This part closes the underside of a 15 kg bench shaker's electrics trough and carries the unit on its feet; 25 are needed a year. From its middle, 6 mm thick walls stand flush with an outline of 614 x 244 mm, with M3 threads in their lower edges at x = ±51.5, ±154.5 and ±257.5, y = ±119, and at x = ±304, y = ±96. Four rubber feet with M4 screws sit at (±280, ±100), a control board is held by M3 screws at (180 ± 40, ±50), a cable clip with an M4 hole sits at (70, 70.5), and if the unit rocks, two feet carry everything, about 74 N each.

A flat plate is enough, because the walls stiffen all four edges. I take 2.28 mm 5052 sheet: it is soft enough for press-in nuts, standoffs and a stud, so feet, board and clip each need a hand on one side only.

The feet stand only 19 mm inside the side walls' middle. With 74 N on one foot, a 60 mm wide strip sees 74 x 19 = 1,410 N mm, or 27 MPa, against a yield of about 190 MPa.

The outline is laser-cut to 614 x 244 mm. The holes are drilled, since press-in parts need a true bore: 5.4 mm for the foot nuts, 4.2 mm for the board's standoffs and 4 mm for the stud. The sixteen wall screws get 3.4 mm holes, which leave 0.2 mm all round for errors in the walls' threads. Black anodising finishes it.

The model, in CadQuery:

```python
"""Trough floor."""

import cadquery as cq

CLEAR = {3: 3.4, 4: 4.5, 5: 5.5}
TROUGH_L, TROUGH_W = 614, 244
WALL_T = 6
SIDE_SCREWS = [103 * (k - 2.5) for k in range(6)]
END_SCREWS = [-96, 96]
WALL_X, WALL_Y = (TROUGH_L - WALL_T) / 2, (TROUGH_W - WALL_T) / 2
WALL_HOLES = [(x, s * WALL_Y) for s in (-1, 1) for x in SIDE_SCREWS] + [(s * WALL_X, y) for s in (-1, 1) for y in END_SCREWS]
FLOOR_T = 2.28
FEET = [(sx * 280, sy * 100) for sx in (-1, 1) for sy in (-1, 1)]
CLINCH_HOLE, STANDOFF_HOLE, STUD_HOLE = 5.4, 4.2, 4
BOARD_X = 180
BOARD_HOLES = [(BOARD_X + sx * 40, sy * 50) for sx in (-1, 1) for sy in (-1, 1)]
CABLE_Y = 60
CLIP_REACH = 10.5
CLIPS = [(70, CABLE_Y + CLIP_REACH)]

floor = (
    cq.Workplane("XY")
    .rect(TROUGH_L, TROUGH_W)
    .pushPoints(WALL_HOLES)
    .circle(CLEAR[3] / 2)
    .pushPoints(FEET)
    .circle(CLINCH_HOLE / 2)
    .pushPoints(CLIPS)
    .circle(STUD_HOLE / 2)
    .pushPoints(BOARD_HOLES)
    .circle(STANDOFF_HOLE / 2)
    .extrude(FLOOR_T)
)

result = floor
```
